Between the two frame walls of a driverless vehicle, 300 mm apart, a carrier is wanted for about 2 kg of controls that are screwed down and plugged in from above, with pushes of up to 100 N. With x rearward and y to the right from the middle between the drive wheels, it rests on four lugs tapped M4 at x -190 and 14, y ±133.5, and carries a computer of 124 x 96 mm at (-122, 94), a safety controller of 124 x 90 at (-122, -97), a circuit board of 140 x 84 at (-122, -3), two contactors of 40 x 44 at (-2, -46) and (-2, -98) and a fuse block of 44 x 96 at (-2, 34), while cables rise from below near (-8, 105). Each boxed unit takes an M4 screw 7 mm beyond its front end and one 7 mm beyond its rear end, on its middle line; the board stands on six M3 spacers at x -187, -122 and -57, y -40 and 34. It must stay between x -230 and 48 and reach no more than 14 mm below the lugs' tops, where motor cables move; 150 a year.

The units need one flat floor that does not spring when a plug is pushed in. The tray is 3 mm galvanised sheet, laser-cut and bent, and needs no paint.

It measures 246 x 294 mm, which leaves 3 mm to each frame wall. The front and rear edges are folded down to 14 mm overall, 11 mm below the lugs' tops and clear of the motor cables. These folds run along the span from the left lugs to the right ones. Taken as a beam 267 mm long, a flat sheet would sag 0.34 mm under 100 N; with the folds it sags less than 0.1 mm. That holds at the folds only. Between them the floor is still plain sheet, 246 mm across and 294 mm wide, and this sets its thickness. In 2 mm sheet, 100 N in its middle would bend it by about 0.8 mm more, and it would spring there. At 3 mm the floor is 3.4 times as stiff and bends by about 0.24 mm, too little to feel under a plug.

Ten M4 and six M3 press-in nuts sit under the floor, so every unit is fixed from above with no hand beneath. The rear nut holes of the contactors and the fuse block lie only 2 to 4 mm from the bend, which would pull them oval, so these three are lasered at 4 mm and drilled to 5.4 mm after bending. The four holes over the lugs are 5.5 mm for M4 screws, which takes up the scatter of welded lugs. A 64 x 34 mm window with 10 mm corner radii lets the cables through. If its cut edge were bare, a 48 V cable that shifts by 5 mm would chafe on it. Before the cables go in, the edge therefore gets about 180 mm of plastic edging for the 3 mm sheet, with lips no deeper than 5 mm, the lower one cut away where the rear right lug meets the window.

CAD program (CadQuery, mm):

```python
"""Electrical tray. Lies on four lugs, 3 clear of each wall. z = 0 is the ground; the lugs' tops are at z = 178."""

import cadquery as cq

BOTH = (-1, 1)
CLEAR = {3: 3.4, 4: 4.5, 5: 5.5, 6: 6.6, 8: 9, 10: 11}  # clearance holes
CLINCH_HOLE = {3: 4.2, 4: 5.4, 5: 6.4}


def about(half, middle=0):
    return middle - half, middle + half


LUG_HOLE = 16.5
WALL_Y = 150
WINDOW_R = 10
TRAY_X, TRAY_Y, TRAY_Z, TRAY_T, TRAY_SKIRT = (-208, 38), 147, 181, 3, 14
TRAY_LUGS = [(x, s * (WALL_Y - LUG_HOLE)) for s in BOTH for x in (-190, 14)]
TRAY_WINDOW = ((-40, 24), (88, 122))  # its edge gets plastic edging before the cables go in
BOARD_EDGE = 5
EAR_L = 14
# a boxed unit on two ears: its body, where its copies stand
COMPUTER = (124, 96, 38), [(-122, 94)]
SAFETY_UNIT = (124, 90, 38), [(-122, -97)]
CONTACTOR = (40, 44, 40), [(-2, y) for y in (-46, -98)]
BUS_BLOCK = (44, 96, 28), [(-2, 34)]
POWER_BOARD, POWER_BOARD_AT = (140, 84), (-122, -3)


def ears(unit):
    """Where the screws of all copies of a boxed unit stand."""
    size, spots = unit
    return [(x + s * (size[0] + EAR_L) / 2, y) for x, y in spots for s in BOTH]


def board_holes(size, centre=(0, 0)):
    xs = (*about(size[0] / 2 - BOARD_EDGE, centre[0]), centre[0])
    return [(x, y) for x in xs for y in about(size[1] / 2 - BOARD_EDGE, centre[1])]


TRAY_UNIT_SCREWS = [p for unit in (COMPUTER, SAFETY_UNIT, CONTACTOR, BUS_BLOCK) for p in ears(unit)]

(front, back), low = TRAY_X, TRAY_Z - TRAY_SKIRT

inside = (
    cq.Workplane("XY")
    .box(back - front - 2 * TRAY_T, 2 * TRAY_Y, TRAY_SKIRT - TRAY_T, centered=(False, True, False))
    .edges("|Y and >Z")
    .fillet(TRAY_T)
    .translate((front + TRAY_T, 0, low))
)
tray = (
    cq.Workplane("XY")
    .box(back - front, 2 * TRAY_Y, TRAY_SKIRT, centered=(False, True, False))
    .edges("|Y and >Z")
    .fillet(2 * TRAY_T)
    .translate((front, 0, low))
    .cut(inside)
)

(u0, u1), (v0, v1) = TRAY_WINDOW
window = (
    cq.Workplane("XY", origin=((u0 + u1) / 2, (v0 + v1) / 2, TRAY_Z - TRAY_T))
    .rect(u1 - u0, v1 - v0)
    .extrude(TRAY_T)
    .edges("|Z")
    .fillet(WINDOW_R)
)

result = (
    tray.cut(window)
    .faces(">Z")
    .workplane(origin=(0, 0, TRAY_Z))
    .pushPoints(TRAY_UNIT_SCREWS)
    .hole(CLINCH_HOLE[4], TRAY_T)  # the three next to the rear bend are drilled to size after bending
    .pushPoints(board_holes(POWER_BOARD, POWER_BOARD_AT))
    .hole(CLINCH_HOLE[3], TRAY_T)
    .pushPoints(TRAY_LUGS)
    .hole(CLEAR[5], TRAY_T)
)
```
